- Purpose: tightens and holds a strap that carries a glass bottle. Pulling the tail tightens it; a finger releases it.
- Datum: the axis of the fixed strap's loop. Measure x downhill along the bottle's shoulder and z away from the glass.
- Glass: 4.4 mm below the datum. From x = 21 it curves away on a 40 mm radius.
- Fixed strap: 20 x 1.5 mm, looped round the adjuster at the datum and pulling uphill.
- Adjustable strap: the same webbing, arriving from downhill along the glass. Its tail leaves downhill too.
- Tail end: folded to two layers, 3 mm together. It must thread through by hand when pinched flat, but catch when its flap stands 6.5 mm high.
- Load: 200 N for a minute in the proof test; up to 40 N of hand pull on the tail.
- Steam at 121 °C, 70 % ethanol.
- 6,000 a year, two per carrier.

This is a ladder lock: two rungs and a nose between two rails. The fixed strap hangs on the top rung. The middle rung, also 5 mm, bears the loaded run and its weaker return, about 1.4 x 200 = 280 N. With fixed ends it sees 280 x 21.5 / 12 / 12.3 = 41 MPa. Plain PP yields at about 30, so I use PP with 30 % glass.

The adjustable strap passes under the nose, climbs round the middle rung and returns between the nose and itself. The loaded run presses the tail on a square ridge on the nose's edge, so more load gives more grip. The nose curves up to a tip 37.7 mm from the top rung, which gives a finger a lever to open the pinch.

The gap between middle rung and nose is 3.2 mm at its narrowest, where the nose rises past the rung. Two flat layers, 3 mm, pass it with barely 0.2 mm to spare, so try a sewn tail in a gap of this size before the mould is cut. The standing flap doesn't pass. The rails are 21.5 mm apart, to guide 20 mm webbing.

In plan the rungs and nose lie side by side. Two mould halves can form them without slides, and the rails have 1° of draft.

The part in CadQuery (millimetres):

```python
"""Adjuster."""

from math import asin, atan2, cos, degrees, hypot, radians, sin, sqrt, tan
import cadquery as cq

BOTTLE_R = 91
SLOT_W = 21.5
RUNG_R = 2.5
MIDDLE_RUNG, PINCH = (16.6, 6.8), (21.5, 0.7)  # the loaded run climbs from one to the other, and so presses the tail on the nose
RIDGE_ANGLE, RIDGE_R = -122, 0.5  # the square ridge on the nose's edge that bites into the tail
NOSE_T, NOSE_R, NOSE_CENTRE, NOSE_TIP = 3, 8, (32, 3.5), (36, 11.3)
RAIL, DRAFT = 3.2, 1
RAIL_SIDE = [(-4, -3.2, 2.5), (16, -2, 20), (42, 2, 3), (38, 14, 6), (21, 14, 10), (11, 5.5, 10), (-4, 3.2, 2.5)]


def outline(corners):
    """A sketch from (x, y, radius) corners."""
    points = [corner[:2] for corner in corners]
    face = cq.Sketch().polygon(points + points[:1])
    for x, y, radius in corners:
        face = face.reset().vertices(cq.selectors.NearestToPointSelector((x, y, 0))).fillet(radius)
    return face.reset()


def polar(centre, radius, angle):
    """The point at a radius and an angle in degrees from a centre."""
    return (centre[0] + radius * cos(radians(angle)), centre[1] + radius * sin(radians(angle)))


def bearing(a, b):
    """Direction from a to b in degrees, and their distance."""
    dx, dy = b[0] - a[0], b[1] - a[1]
    return degrees(atan2(dy, dx)), hypot(dx, dy)


low, high = min(p[1] for p in RAIL_SIDE) - 1, max(p[1] for p in RAIL_SIDE) + 1
middle = (low + high) / 2

# two drafted rails
foot = (SLOT_W + 2 * RAIL + 0.6) / 2
head = foot - (high - low) * tan(radians(DRAFT))
envelope = (
    cq.Workplane("YZ", origin=(-BOTTLE_R, 0, 0))
    .polyline([(-foot, low), (foot, low), (head, high), (-head, high)])
    .close()
    .extrude(2 * BOTTLE_R)
)
waist = SLOT_W / 2
mouth = waist + high * tan(radians(DRAFT))
slot = (
    cq.Workplane("YZ", origin=(-BOTTLE_R, 0, 0))
    .polyline([
        (-mouth, middle - high), (mouth, middle - high), (waist, middle),
        (mouth, middle + high), (-mouth, middle + high), (-waist, middle),
    ])
    .close()
    .extrude(2 * BOTTLE_R)
)
rails = (
    cq.Workplane("XZ", origin=(0, SLOT_W, 0))
    .placeSketch(outline(RAIL_SIDE))
    .extrude(2 * SLOT_W)
    .intersect(envelope)
    .cut(slot)
    .faces("<Y or >Y")
    .edges()
    .fillet(0.8)
)

# top rung, middle rung, and the nose whose edge pinches the tail
side = cq.Workplane("XZ", origin=(0, SLOT_W / 2 + 1, 0))
rungs = side.pushPoints([(0, 0), MIDDLE_RUNG]).circle(RUNG_R).extrude(SLOT_W + 2)

# the nose's bend runs clockwise from one angle to the other
way, length = bearing(PINCH, NOSE_CENTRE)
start = 90 + way + degrees(asin(NOSE_R / length))
way, length = bearing(NOSE_CENTRE, NOSE_TIP)
end = 90 + way - degrees(asin(NOSE_R / length))
half = NOSE_T / 2
outer, inner = NOSE_R + half, NOSE_R - half
nose = (
    cq.Workplane("XZ", origin=(0, SLOT_W / 2 + 1, 0))
    .moveTo(*polar(PINCH, half, start))
    .lineTo(*polar(NOSE_CENTRE, outer, start))
    .threePointArc(polar(NOSE_CENTRE, outer, (start + end) / 2), polar(NOSE_CENTRE, outer, end))
    .lineTo(*polar(NOSE_TIP, half, end))
    .threePointArc(polar(NOSE_TIP, half, end - 90), polar(NOSE_TIP, half, end - 180))
    .lineTo(*polar(NOSE_CENTRE, inner, end))
    .threePointArc(polar(NOSE_CENTRE, inner, (start + end) / 2), polar(NOSE_CENTRE, inner, start))
    .lineTo(*polar(PINCH, half, start + 180))
    .threePointArc(polar(PINCH, half, start + 90), polar(PINCH, half, start))
    .close()
    .extrude(SLOT_W + 2)
)
ridge_face = (
    cq.Sketch()
    .push([polar(PINCH, half / sqrt(2), RIDGE_ANGLE)])
    .rect(half, half, angle=RIDGE_ANGLE - 45)
    .reset()
    .vertices()
    .fillet(RIDGE_R)
    .reset()
)
ridge = cq.Workplane("XZ", origin=(0, SLOT_W / 2 + 1, 0)).placeSketch(ridge_face).extrude(SLOT_W + 2)

result = rails.union(rungs).union(nose.union(ridge))
```
